This link joins the head of a prosthetic knee to a rocker behind the shin, and works the plunger that straightens the leg. Datum: upper pivot, x forward, z up, knee straight.

- Upper pivot: 10 mm pin between head cheeks 32 mm apart. The head turns 155° on it.
- Lower pivot at (−2.5, −42): 10 mm pin between rockers 18 mm apart.
- Both pivots use dry flanged bushes, 12 mm outside, 6 mm long, flange 0.9 mm.
- Plunger link: 5 mm thick, on a 4 mm pin at (11.5, −33), in the middle plane. It swings 84°.
- Straight stop: a steel block on each cheek reaches to 9.5 mm from the middle plane. Its face spans radii 9.4 to 16 mm, on a ray pointing rearward and 40° down.
- Bent stop: the head plate's rear face, 4.5 mm ahead of the pivot and from 16.5 mm above it.
- An absorber's 8 mm cap at (13.6, −20.7), 4 mm right of the middle, axis rising forward at 35°.
- Loads: 4.9 kN of pull, 37 N m on the straight stop.

Six neighbours meet this link, so one solid milled piece is simpler than a stack of plates. It is 7075, 16 mm thick, which fits between the rockers with room for the bush flanges. Beside the lower bush at least 100 mm² remain: 4.9 kN gives no more than 49 N/mm².

At the upper pivot a hub widens it to 30 mm, so its bushes stand far apart. A cam grows from that hub on each side and meets the stop block. Each takes 18.5 N m at about 12.5 mm, or 1.5 kN, and stands on a 1 mm fillet because this load returns at every step.

A slot 5.2 mm wide, cut with a 32 mm disc cutter, takes the plunger link and leaves 5.4 mm on each side to hold its pin in double shear.

The back has a flat turned by 155°, on which the head plate's rear face lands squarely at full bend. A rounded nose of 4 mm radius meets the absorber's cap.

The part in build123d (millimetres):

```python
"""Rear link, drawn as seen from the right: x forward, y up, and z to the right from the middle plane.

The origin lies 23.5 mm ahead of the upper pivot (PIVOT_C) and 103 mm below it.
"""

import math
from build123d import *

PIVOT_A = (0, 103)  # front link on the head
PIVOT_C = (-23.5, 103)  # rear link on the head
PIVOT_D = (-26, 61)  # rear link on the rocker
PIVOT_H = (-12, 70)  # plunger link on the rear link
SWING = 155  # at pivot C; the thigh then stands at 94 degrees to the shin
GAP = 1  # between two layers, filled by a bush's flange
REAR_LINK_T = 16
ROCKER_T = 6
ROCKER_Y = REAR_LINK_T / 2 + GAP
SIDE_Y = ROCKER_Y + ROCKER_T + GAP
HUB_Y = SIDE_Y - GAP
LEAD = 0.3  # lead-in of bores
DOWEL_SEAT_D = 3.98
BUSH_D = 12
HEAD_X = 4
HEAD_L = 46
HEAD_REAR = HEAD_X - HEAD_L / 2
STOP_R = (9.4, 16)
STOP_WAY = 253
STOP_SPAN = 66
ABSORBER_TILT = 35
ABSORBER_DROP = 11.25
ABSORBER_TIP = -20
REAR_EYE_R, REAR_HUB_R, REAR_FOOT_R, REAR_LOBE_R, REAR_HOLLOW_R = 12, 9, 9.5, 5.5, 4.2
CAM_START, CAM_ROOT_R, CAM_FOOT_R = 120, 1.6, 1
SADDLE, SADDLE_R = (16, 22), 2.5  # the flat on the link's back, from pivot C; the head plate lands on it at full bend
ANVIL_R, ANVIL_DROP, ANVIL_HOLLOW = 4, 12.5, (-10.5, 87.2)  # strikes the absorber
SLOT_RUN, SLOT_D, SLOT_W = [(-1, 66.5), (-3, 54)], 32, 5.2


def polar(centre, radius, angle):
    return (centre[0] + radius * math.cos(math.radians(angle)), centre[1] + radius * math.sin(math.radians(angle)))


def bearing(a, b):
    return math.degrees(math.atan2(b[1] - a[1], b[0] - a[0]))


def offset_from(centre, way, ahead, aside):
    """The point that lies ahead along a bearing, and then aside to the left of it."""
    return polar(polar(centre, ahead, way), aside, way + 90)


def on_absorber(along, drop=ABSORBER_DROP):
    return offset_from(PIVOT_A, ABSORBER_TILT, along, -drop)


STOP_ANGLES = [STOP_WAY + way * STOP_SPAN / 2 for way in (-1, 1)]  # the cam meets the first face when the knee is straight
SADDLE_OFF = HEAD_REAR - PIVOT_C[0]
REAR_LINK = [(*PIVOT_C, REAR_EYE_R), (*offset_from(PIVOT_C, SWING, SADDLE_OFF + REAR_HOLLOW_R, SADDLE[0]), -REAR_HOLLOW_R),
             (*offset_from(PIVOT_C, SWING, SADDLE_OFF - SADDLE_R, SADDLE[1]), SADDLE_R), (*PIVOT_D, REAR_FOOT_R), (*PIVOT_H, REAR_LOBE_R),
             (*on_absorber(ABSORBER_TIP - ANVIL_R, ANVIL_DROP), ANVIL_R), (*ANVIL_HOLLOW, -REAR_HOLLOW_R)]


def outline(circles):
    """The face inside a line drawn taut round the circles."""
    normals = []
    for a, b in zip(circles, circles[1:] + circles[:1]):
        normals.append(bearing(a, b) - math.degrees(math.acos((a[2] - b[2]) / math.dist(a[:2], b[:2]))))
    with BuildSketch() as sketch:
        with BuildLine():
            for k, (x, y, r) in enumerate(circles):
                before, after, following = normals[k - 1], normals[k], circles[(k + 1) % len(circles)]
                if r:
                    turn = (after - before) % 360 if r > 0 else -((before - after) % 360)
                    ThreePointArc(*[polar((x, y), r, before + turn * share) for share in (0, 0.5, 1)])
                Line(polar((x, y), r, after), polar(following, following[2], after))
        make_face()
    return sketch.sketch


def sector(centre, radius, start, end):
    with BuildSketch() as sketch:
        with BuildLine():
            rim = CenterArc(centre, radius, start, end - start)
            Polyline(rim @ 1, centre, rim @ 0)
        make_face()
    return sketch.sketch


def obround(a, b, width):
    with BuildSketch() as sketch:
        SlotCenterPoint((Vector(a) + Vector(b)) / 2, b, width)
    return sketch.sketch


def turned(*points):
    """The half section (radius, z), revolved about z."""
    with BuildPart() as part:
        with BuildSketch(Plane.XZ):
            with BuildLine():
                Polyline(*points, close=True)
            make_face()
        revolve(axis=Axis.Z)
    return part.part


def seat(d, depth, through=False):
    """A fitted bore with its lead-in, down from z = 0."""
    end = [(d / 2, LEAD - depth), (d / 2 + LEAD, -depth)] if through else [(d / 2, -depth)]
    return turned((0, 0), (d / 2 + LEAD, 0), (d / 2, -LEAD), *end, (0, -depth))


def cut(feature, *places):
    with Locations(*places):
        add(feature, mode=Mode.SUBTRACT)


stop = STOP_ANGLES[0]
with BuildPart() as link:
    extrude(outline(REAR_LINK), amount=REAR_LINK_T / 2, both=True)
    with BuildSketch() as cam:  # meets the stop block when the knee is straight
        add(outline(REAR_LINK))
        add(sector(PIVOT_C, STOP_R[1], CAM_START, stop), mode=Mode.INTERSECT)
        with Locations(PIVOT_C):
            Circle(REAR_HUB_R)
        fillet([cam.vertices().sort_by_distance((*polar(PIVOT_C, REAR_HUB_R, angle), 0))[0] for angle in (CAM_START, stop)], CAM_ROOT_R)
    extrude(amount=HUB_Y, both=True)
    feet = [edge for way in (-1, 1) for edge in link.edges().filter_by_position(Axis.Z, *2 * [way * REAR_LINK_T / 2]) if edge.is_interior]
    fillet(feet, CAM_FOOT_R)
    extrude(obround(*SLOT_RUN, SLOT_D), amount=SLOT_W / 2, both=True, mode=Mode.SUBTRACT)
    cut(seat(BUSH_D, 2 * HUB_Y, True), (*PIVOT_C, HUB_Y))
    cut(seat(BUSH_D, REAR_LINK_T, True), (*PIVOT_D, REAR_LINK_T / 2))
    cut(seat(DOWEL_SEAT_D, REAR_LINK_T, True), (*PIVOT_H, REAR_LINK_T / 2))

result = link.part
```
